- Carries a small power board on the metal side of an actuator inside a robot's body, and must insulate it.
- Datum: midway between two M2.5 threads, 4 mm deep, at y = ±11 in the actuator's flat face; x aft, z outward.
- The board is 16.4 × 28.5 × 1 mm and lies from x = −3.4 to 13. It has a 2.7 mm hole at y = 11 and a 2.2 mm hole at x = −0.5, y = −1.5.
- Two 2.4 mm wires run over the board lengthwise, side by side about y = 0, and are soldered on top at x = 5 and 9.5. Aft of it they flex, and the soldered joints must not feel it.
- The skin above has an inside radius of 26 mm about a line 17 mm below the face. Its end wall is at x = 15.5.
- The robot shakes as it climbs; the actuator reaches 60 °C.
- 18 a year.

A plate of ABS, 2.5 mm thick, keeps the board off the metal face and stands 60 °C. Under the soldered pads it has a pocket down to a 1 mm floor, so solder that comes through has room and still can't touch the case.

There are only two threads. A countersunk screw at y = −11 lies sunk under the board and holds the tray alone. The one at y = 11 goes through board and tray. A 2 mm peg in the board's second hole stops it from turning about that screw, and it ends level with the board's top.

The countersunk screw's steel head is joined to the case. Flush with the tray's top it would touch the board's underside, with no gap. So the tray's corner round it is 0.5 mm lower, and the head lies flush there, 0.5 mm clear of the board. The step runs out to the tray's edges, since a round recess would leave a rim of only 0.45 mm. Below the countersink 0.65 mm of straight hole is left, and a 5 mm screw ends 3 mm down the 4 mm thread. The screw at y = 11 is joined to the case too, and its 4.7 mm head bears on the board's top, where the tray can't help: the board must have no copper within 3 mm of that hole's centre.

Aft of the board two posts rise to z = 6.25, with 5.2 mm between them. The wires take 4.9 mm side by side, so the posts stop sideways flexing before it reaches the solder.

Every feature points up from a flat base. It prints flat without supports.

The model, in build123d:

```python
"""Board tray. Keeps a tap board off the servo's metal case. One screw lies sunk under the board, the other holds both, and a peg keeps the board square."""

from build123d import *

WALL = 2
FIT = 0.2  # how far above and below the peg's top its edge is sought
LEAD_IN = 0.3
M2, M25 = 2, 2.5
CLEAR = {M2: 2.4, M25: 2.9}
FLAT_HEAD = {M2: (4.5, 1.3), M25: (5.6, 1.5)}  # ISO 10642: diameter, key
FACE_HOLES = 22
BOARD_W = 28.5
BOARD_T = 1
BOARD_CORNER = 1.5
BOARD_EDGE = 3.4  # from the mounting hole to the near edge
PEG_D = 2
PEG_AT = (-0.5, -1.5)
TRAY_L, TRAY_H, TRAY_FLOOR = 18.4, 2.5, 1
TRAY_POCKET = ((2.5, 12), (-3.2, 3.2))  # under the soldered pads
TRAY_STEP = 0.5  # keeps the sunk screw's head off the board
GUIDE_L, GUIDE_GAP, GUIDE_TOP = 1.8, 5.2, 6.25  # two posts, which keep the flexing away from the solder
ON_BASE = (Align.CENTER, Align.CENTER, Align.MIN)


def block(x, y, z, mode=Mode.SUBTRACT):
    """A box between two values of each coordinate."""
    with Locations(tuple(sum(span) / 2 for span in (x, y, z))):
        Box(*(abs(b - a) for a, b in (x, y, z)), mode=mode)


def about(half):
    return -half, half


def cut_countersinks(places, thread_d, depth):
    with Locations(*places):
        CounterSinkHole(CLEAR[thread_d] / 2, FLAT_HEAD[thread_d][0] / 2, depth, 90)


def tray_blank():
    """A plate on the servo's face, with two posts at its aft end that guide the wires."""
    end = TRAY_L - BOARD_EDGE
    with BuildPart() as tray:
        block((-BOARD_EDGE, end), about(BOARD_W / 2), (0, TRAY_H), Mode.ADD)
        fillet(tray.edges().filter_by(Axis.Z).group_by(Axis.X)[-1], BOARD_CORNER)
        with BuildSketch(Plane.XY.offset(TRAY_H)):
            with Locations(*[(end - GUIDE_L / 2, y) for y in about(GUIDE_GAP / 2 + WALL)]):
                SlotOverall(2 * WALL, GUIDE_L, rotation=90)
        extrude(amount=GUIDE_TOP - TRAY_H)
    return tray.part


with BuildPart() as tray:
    add(tray_blank())
    block(*TRAY_POCKET, (TRAY_FLOOR, TRAY_H))
    with Locations((*PEG_AT, TRAY_H)):
        Cylinder(PEG_D / 2, BOARD_T, align=ON_BASE)
    chamfer(tray.edges().filter_by_position(Axis.Z, TRAY_H + BOARD_T - FIT, TRAY_H + BOARD_T + FIT).filter_by(GeomType.CIRCLE), LEAD_IN)
    with Locations((0, FACE_HOLES / 2, TRAY_H)):
        Hole(CLEAR[M25] / 2)
    # the lower corner round the sunk screw
    block(about(BOARD_EDGE), (-BOARD_W / 2, BOARD_EDGE - FACE_HOLES / 2), (TRAY_H - TRAY_STEP, TRAY_H))
    cut_countersinks([Pos(0, -FACE_HOLES / 2, TRAY_H - TRAY_STEP)], M25, TRAY_H - TRAY_STEP)

result = tray.part
```
